This plate is the datum of a wet test machine's slide and takes 480 N of drag; 30 are needed a year. From its middle, in mm, it lies in a 570 x 170 frame opening on skids at x ±255 (M6, y ±45), and carries rail risers at x ±140 (M6, y ±40; 5 mm dowels, y ±72), screw supports at y ±72.5 (M6, x ±21; front dowels, x ±33), M8 columns at x ±268, brackets (M6, x ±80 and ±180, y ±55), an M8x1 sensor at (52, 45) and, below, a drive bed (M6, x ±51, y 13 and 75; dowels, y 28). An 80 wide nut block and its nut dip up to 5 below the top face and sweep y -45 to 58, hoses at x ±113 and ±213 sweep y ±49 through liners held by M4 at y ±65, and screws above at x ±71 and ±171, y ±19 are driven from below.

Everything that must line up with the screw is located here, so I mill one 6061-T6 plate, 566 x 168 x 15 mm, and ream all dowel holes in one set-up. It has 2 mm of room at each end and 1 mm at each side of the frame.

The nut block gets a closed pocket, 84 x 122 mm and 10 mm deep. That leaves 5 mm under the nut and a 5 mm floor, which keeps hoses below away from the moving nut. A 5 mm weep hole drains it.

The hose slots are 20 x 112 mm, so a liner with a narrower, rounded slot can keep the hoses off the aluminium. Ten-millimetre holes let a driver reach the screws above. The column screws' heads are sunk 5 mm into the underside. Dowel holes are 4.97 mm for a press fit; the neighbours have the sliding fits.

CAD program (FreeCAD, mm):

```python
"""Base plate. The datum of the slide: risers, floating bearing and drive bed are dowelled to it."""

import FreeCAD as App
import Part
from FreeCAD import Vector

UP = Vector(0, 0, 1)
DOWN = Vector(0, 0, -1)
SIDES = (-1, 1)
PITCH = {3: 0.5, 4: 0.7, 5: 0.8, 6: 1, 8: 1.25, 12: 1.75}  # ISO metric coarse
CLEAR = {3: 3.4, 4: 4.5, 5: 5.5, 6: 6.6, 8: 9}
HEAD_ROOM = {3: 6.5, 4: 8, 5: 10, 6: 11, 8: 15}
CORE = {m: round(m - p + 0.01, 1) for m, p in PITCH.items()}  # tap drills
PROFILE = 30  # slotted profile 30, slot 8
FRAME_D = 230
MID_Y = FRAME_D / 2
SIDE_L = FRAME_D - 2 * PROFILE
SKID_X = 255
ANGLE_HOLE = 30
ANGLE_XS = (-180, -80, 80, 180)
STATIONS = (-190, -90, 90, 190)
SLIDE_RANGE = (-25, 25)
PORT_X = 23
CHAMBER_SCREW_AT = 19
PORT_SIDE = (-1, -1, 1, 1)  # the ports face away from the drive bed
NUT_L = 40
DOWEL_SEAT = 4.97
BASE_L, BASE_W, BASE_T = 566, 168, 15
COLUMN_SINK = 5
BASE_POCKET, BASE_POCKET_Y, BASE_POCKET_DEEP, WEEP_D, WEEP_Y = (84, 122), 4, 10, 5, -20  # the nut runs in a closed pocket
HOSE_SLOT, BASE_SCREW_Y, DRIVER_HOLE = (20, 112), 45, 10
LINER_SCREW_Y = 65
SLIDE_RAIL_X = 140
RISER_SCREW_Y = 40
RISER_DOWEL_Y = 72
BUFFER_L = 20
SUPPORT_T = 15
SUPPORT_SCREW_X = 21
SUPPORT_DOWEL_X = 33
SUPPORT_Y = NUT_L / 2 + SLIDE_RANGE[1] + BUFFER_L + SUPPORT_T / 2
BED_SCREWS, BED_DOWELS = [(s * 51, y) for s in SIDES for y in (128, 190)], [(s * 51, 143) for s in SIDES]
RISER_DOWELS = [(s * SLIDE_RAIL_X, MID_Y + t * RISER_DOWEL_Y) for s in SIDES for t in SIDES]
SUPPORT_DOWELS = [(s * SUPPORT_DOWEL_X, MID_Y - SUPPORT_Y) for s in SIDES]
SENSOR_M = 8
SLIDE_HOME = (52, 45)
PORT_XS = [x + side * PORT_X for x, side in zip(STATIONS, PORT_SIDE)]
CHAMBER_SCREWS = [(x - side * CHAMBER_SCREW_AT, s * CHAMBER_SCREW_AT) for x, side in zip(STATIONS, PORT_SIDE) for s in SIDES]
POCKET_R = 6.5
GUIDE_X = 268


def slot(x, width, length, height):
    """A round-ended slot along y, centred on x."""
    r = width / 2
    y = length / 2 - r
    a, b = Vector(x + r, -y, 0), Vector(x + r, y, 0)
    c, d = Vector(x - r, y, 0), Vector(x - r, -y, 0)
    outline = Part.Wire([
        Part.LineSegment(a, b).toShape(),
        Part.Arc(b, Vector(x, y + r, 0), c).toShape(),
        Part.LineSegment(c, d).toShape(),
        Part.Arc(d, Vector(x, -y - r, 0), a).toShape(),
    ])
    return Part.Face(outline).extrude(Vector(0, 0, height))


def holes(shape, points, facing, *steps):
    """Holes of one or more steps (diameter, depth) in a face."""
    for d, depth in steps:
        shape = shape.cut([Part.makeCylinder(d / 2, depth, Vector(*p), -facing) for p in points])
    return shape


def tapped(shape, points, facing, m, depth):
    """Blind threads, drilled three pitches deeper."""
    return holes(shape, points, facing, (m, depth), (CORE[m], depth + 3 * PITCH[m]))


def counterbored(shape, points, facing, m, sink, through):
    return holes(shape, points, facing, (CLEAR[m], through), (HEAD_ROOM[m], sink))


def on_top(places):
    return [(x, y - MID_Y, BASE_T) for x, y in places]


plate = Part.makeBox(BASE_L, BASE_W, BASE_T, Vector(-BASE_L / 2, -BASE_W / 2, 0))
plate = plate.cut([slot(x, *HOSE_SLOT, BASE_T) for x in PORT_XS])

pocket = Part.makeBox(*BASE_POCKET, BASE_POCKET_DEEP,
                      Vector(-BASE_POCKET[0] / 2, BASE_POCKET_Y - BASE_POCKET[1] / 2, BASE_T - BASE_POCKET_DEEP))
uprights = [e for e in pocket.Edges if abs(e.Length - BASE_POCKET_DEEP) < 1e-6]
plate = plate.cut(pocket.makeFillet(POCKET_R, uprights))

plate = holes(plate, [(0, WEEP_Y, BASE_T)], UP, (WEEP_D, BASE_T))
screws = [(s * x, t * y, BASE_T) for s in SIDES for t in SIDES for x, y in ((SKID_X, BASE_SCREW_Y), (SLIDE_RAIL_X, RISER_SCREW_Y), (SUPPORT_SCREW_X, SUPPORT_Y))]
plate = holes(plate, screws, UP, (CLEAR[6], BASE_T))
plate = holes(plate, [(x, s * (SIDE_L / 2 - ANGLE_HOLE), BASE_T) for x in ANGLE_XS for s in SIDES] + on_top(BED_SCREWS), UP, (6, BASE_T))
plate = holes(plate, on_top(RISER_DOWELS + SUPPORT_DOWELS + BED_DOWELS), UP, (DOWEL_SEAT, BASE_T))
plate = holes(plate, [(x, y, BASE_T) for x, y in CHAMBER_SCREWS], UP, (DRIVER_HOLE, BASE_T))
plate = tapped(plate, [(x, s * LINER_SCREW_Y, 0) for x in PORT_XS for s in SIDES], DOWN, 4, 9)
plate = holes(plate, [(*SLIDE_HOME, BASE_T)], UP, (SENSOR_M, BASE_T))
plate = counterbored(plate, [(s * GUIDE_X, 0, 0) for s in SIDES], DOWN, 8, COLUMN_SINK, BASE_T)

result = plate
Part.show(result)
```
